Beside each finger of a robot hand, a small window shows by its blue light that the hand is live.

- The finger stands in a 17.4 mm round mouth. Towards the hand's axis the mouth narrows to a point: its straight sides run to an arc of 2.8 mm radius, centred 16 mm from the finger's axis.
- In that point, 6.5 mm below the mouth, a ledge 0.8 mm wide faces outward. The window rests there.
- A lamp sits behind it. The light should look even, and no dust may get in through the point.
- The finger, 16.8 mm across here, is pulled out and pushed back past the window, which stays in.
- The window carries no load. We need 800 a year.

Opal blue acrylic spreads the light of a single lamp, so the whole point glows instead of showing one bright dot. The window is a flat outline, and a laser cuts it from 1.5 mm sheet without a tool.

It follows the point's outline with 0.3 mm of play, which leaves 0.5 mm of the ledge under its edge for the glue.

On the finger's side it must not reach into the round mouth. An arc of 8.7 mm radius keeps it 0.3 mm from a finger of 8.4 mm radius, so the finger slides past. Following that arc all the way would leave two thin horns, which would snap in handling. A straight cut 6.2 mm from the finger's axis takes off their tips.

A cut at 7.9 mm would take the horns off whole, but that is too much. The ledge meets the round mouth only 6.3 mm from the finger's axis, so on each side a three-cornered hole would stay open, about 1.7 mm wide and 1.6 mm long, and dust could get in. With the cut at 6.2 mm each horn is a stub 1.7 mm long, which narrows from 2.3 mm to a blunt end 0.5 mm wide, and that end lies on the ledge.

Past each stub the mouth's straight side still lies up to 0.6 mm outside the round, and meets it 3.2 mm from the finger's axis. The palm's ledge stops at 6 mm, so dust can get in by that slit, which a window with blunt ends can't cover. The palm's designer is asked to carry the ledge on to 3 mm from the axis.

The part in CadQuery (millimetres):

```python
"""Mouth lens. Spreads the lamp's light and shuts the mouth's point; a finger goes in and out past it."""

import math
import cadquery as cq

MOUTH_D, MOUTH_POINT_D, MOUTH_POINT = 17.4, 5.6, 16  # teardrop: round the finger, and its lit point further in
LENS_T = 1.5
LENS_PLAY = 0.3


def polar(r, angle):
    return r * math.cos(math.radians(angle)), r * math.sin(math.radians(angle))


# the mouth's lit point, less the play all round
point = MOUTH_POINT_D / 2 - LENS_PLAY
tangent = 90 + math.degrees(math.asin((MOUTH_D - MOUTH_POINT_D) / 2 / MOUTH_POINT))
x0, y0 = polar(MOUTH_D / 2 - LENS_PLAY, tangent)
x1, y1 = polar(point, tangent)

lens = (
    cq.Workplane("XY")
    .moveTo(x1 - MOUTH_POINT, -y1)
    .lineTo(x0, -y0)
    .lineTo(x0, y0)
    .lineTo(x1 - MOUTH_POINT, y1)
    .threePointArc((-MOUTH_POINT - point, 0), (x1 - MOUTH_POINT, -y1))
    .close()
    .extrude(LENS_T)
    .cut(cq.Workplane("XY").circle(MOUTH_D / 2).extrude(LENS_T))
)

# blunts the two horns, whose ends still lie on the ledge
lens = lens.cut(
    cq.Workplane("XY")
    .box(2 * MOUTH_D, 2 * MOUTH_D, LENS_T, centered=(False, True, False))
    .translate((-MOUTH_D / 2 + 2.5, 0, 0))
)

result = lens
```
